The electrics of an outdoor cart sit in a drum, and this disc is the end where air and cables enter. It fits shells of 113.5 mm inside radius, held by six M4 screws round the rim, at 20, 90, 160, 200, 270 and 340 degrees from the horizontal. Measured from the drum's axis, a cradle outside takes M6 screws at (±82, -56) and (0, -76) mm and covers the outer face below y = -40; a deck inside has its top at y = -43 and takes M5 screws at (±50, -62). The disc must hold a 60 mm fan (M4 on a 50 mm square), a voltmeter for a 22.5 mm hole, and cable glands: one M20, one M16 and five M12, all of 1.5 mm pitch. The M20 gland is 24 mm across flats. The disc carries about 7 kg in dusty air. One is needed a year.

Everything competes for the area above the cradle, so the layout comes first. The fan goes at the top, centred 65 mm above the axis behind a 54 mm opening; its outer corners lie about 100 mm from the axis, inside the shells.

Six glands stand in one row 18 mm below the axis. The largest reaches down to about y = -32, which clears the cradle by 8 mm, and the leads enter just above the deck. The M12 glands are 25 mm apart, leaving room for a spanner. The fifth M12 and the voltmeter fill the spaces beside the fan.

The plate is 8 mm 6061-T6. That leaves 2 mm on each side of the M4 threads in the rim, and gives the glands five turns of thread without nuts inside. The laser cuts the outline and the two large openings; the other holes are drilled and tapped in a jig.

The model, in OpenSCAD:

```openscad
// Panel disc.

$fn = 96;

DRUM_Z = 280;
DRUM_R = 115;
SHELL_T = 1.5;
DISC_T = 8;
DISC_R = DRUM_R - SHELL_T;
RIM_SCREWS = [20, 90, 160];
CRADLE_SCREWS = [[-82, -56], [0, -76], [82, -56]];
DECK_SCREW_Y = 50;
DECK_SCREW_Z = 218;
FAN_AT = [0, 65];
FAN_W = 60;
FAN_SQUARE = 50;
METER_AT = [-68, 32];
PANEL_HOLE = 22.5;
GLAND_Z = -18;
SUPPLY_GLAND = [-75, GLAND_Z];  // M20 for the 11 mm supply cable
SLIDE_GLAND = [-45, GLAND_Z];   // M16 for the slide's 7 mm lead
SMALL_GLANDS = [for (y = [-20, 5, 30, 55]) [y, GLAND_Z], [65, 32]];  // M12, to 6.5 mm: gate motor, three sensors, stop button
PITCH = 0.7;  // M4
CLEAR = 4.5;  // M4
POINT = 1 / tan(59);  // height of a drill's point, a unit of radius
BOTH = [-1, 1];

DECK_SCREWS = [for (s = BOTH) [s * DECK_SCREW_Y, DECK_SCREW_Z - DRUM_Z]];
RIM_ANGLES = [for (half = [0, 180], a = RIM_SCREWS) a + half];
FAN_SCREWS = [for (a = BOTH, b = BOTH) FAN_AT + [a, b] * FAN_SQUARE / 2];

module holes(points, d) {
    for (at = points) translate(at) circle(d = d);
}

// A blind thread so long, along +z from the origin; the drill goes three pitches deeper
module tapped(m, thread, pitch) {
    r = (m - pitch) / 2;
    depth = thread + 3 * pitch + m / 4;
    rotate_extrude()
        polygon([
            [0, -1], [m / 2, -1], [m / 2, thread],
            [r, thread], [r, depth - r * POINT], [0, depth]
        ]);
}

// The outline, with the openings for the fan and the voltmeter (22.5 panel hole), the screws and the glands
module panel_disc_flat() {
    difference() {
        circle(DISC_R, $fn = 360);
        translate(FAN_AT) circle(FAN_W / 2 - 3);
        translate(METER_AT) circle(d = PANEL_HOLE);
        holes(CRADLE_SCREWS, 6);
        holes(DECK_SCREWS, 5);
        holes(FAN_SCREWS, CLEAR);
        holes([SUPPLY_GLAND], 20);
        holes([SLIDE_GLAND], 16);
        holes(SMALL_GLANDS, 12);
    }
}

difference() {
    linear_extrude(DISC_T) panel_disc_flat();
    for (a = RIM_ANGLES)
        rotate([0, 0, a])
            translate([DISC_R, 0, DISC_T / 2])
                rotate([0, -90, 0])
                    tapped(4, 8, PITCH);
}
```
